We need two of these a year: stiffeners that stand on edge on a robot's thin floor plate and keep it from sagging between the wheels.

Take the middle of the foot, on the plate's top, as datum. The plate is 3 mm thick and has slots of 24.2 × 3.2 mm centred 70 and 145 mm either way. Two other ribs, 3 mm thick and 24 mm high, cross at right angles at 25.8 mm either side of the middle. They go on afterwards, from above, and at the crossings they keep only their part from 12.1 mm upward.

A wheel beyond each end pushes up with 14 N, 195 mm from the middle; this rib and its twin share that. The plate ends at 170 mm. Dry indoor use, glued for good.

A rib on edge gets its stiffness from height, so thin sheet is enough. I cut it from 3 mm plywood by laser, which also glues well to the plate.

It is 336 mm long, 2 mm short of the plate's end at each side. The bending moment grows toward the middle, so the height rises from 12 mm at the ends to 24 mm over the central 120 mm. Four tenons, 24 mm long and 3 mm deep, end flush with the plate's underside.

Because the crossing ribs come from above, the two half laps open upward. They are 3.2 mm wide and leave 11.9 mm of height. With all the load taken in the middle, the moment there is 14 × 169 = 2.4 N m for the pair. On 2 × 71 mm³ that is 17 MPa, even without the plate's help, which good plywood bears along its grain.

CAD program (FreeCAD, mm):

```python
"""Lower rib."""

import FreeCAD as App
import Part
from FreeCAD import Vector

BASE_T = 3
RIB_T, RIB_GAP, RIB_PLAY = 3, 48.6, 0.2  # a pair of ribs along each diagonal
RIB_CREST, RIB_END = (60, 24), (168, 12)  # from the middle, height
RIB_TENONS, RIB_TENON_L = (-145, -70, 70, 145), 24
RIB_Y = (RIB_GAP + RIB_T) / 2


def base_rib(lap_z):
    """Runs from wheel to wheel, tenoned and glued into the base plate; its two half laps are centred on the height lap_z.

    Drawn lying flat: y is the height above the plate's top, lap_z too, and z goes through the thickness from one face.
    """
    half = [(RIB_END[0], 0), RIB_END, RIB_CREST]
    points = [Vector(x, z, 0) for x, z in half + [(-x, z) for x, z in reversed(half)]]
    rib = Part.Face(Part.makePolygon(points + points[:1])).extrude(Vector(0, 0, RIB_T))
    tenons = [
        Part.makeBox(RIB_TENON_L, BASE_T, RIB_T, Vector(x - RIB_TENON_L / 2, -BASE_T, 0))
        for x in RIB_TENONS
    ]
    rib = rib.multiFuse(tenons)
    lap_w, lap_h = RIB_T + RIB_PLAY, RIB_CREST[1] + RIB_PLAY
    for x in (-RIB_Y, RIB_Y):
        rib = rib.cut(Part.makeBox(lap_w, lap_h, RIB_T, Vector(x - lap_w / 2, lap_z - lap_h / 2, 0)))
    return rib.removeSplitter()


def make_lower_rib():
    return base_rib(RIB_CREST[1])


result = make_lower_rib()
Part.show(result)
```
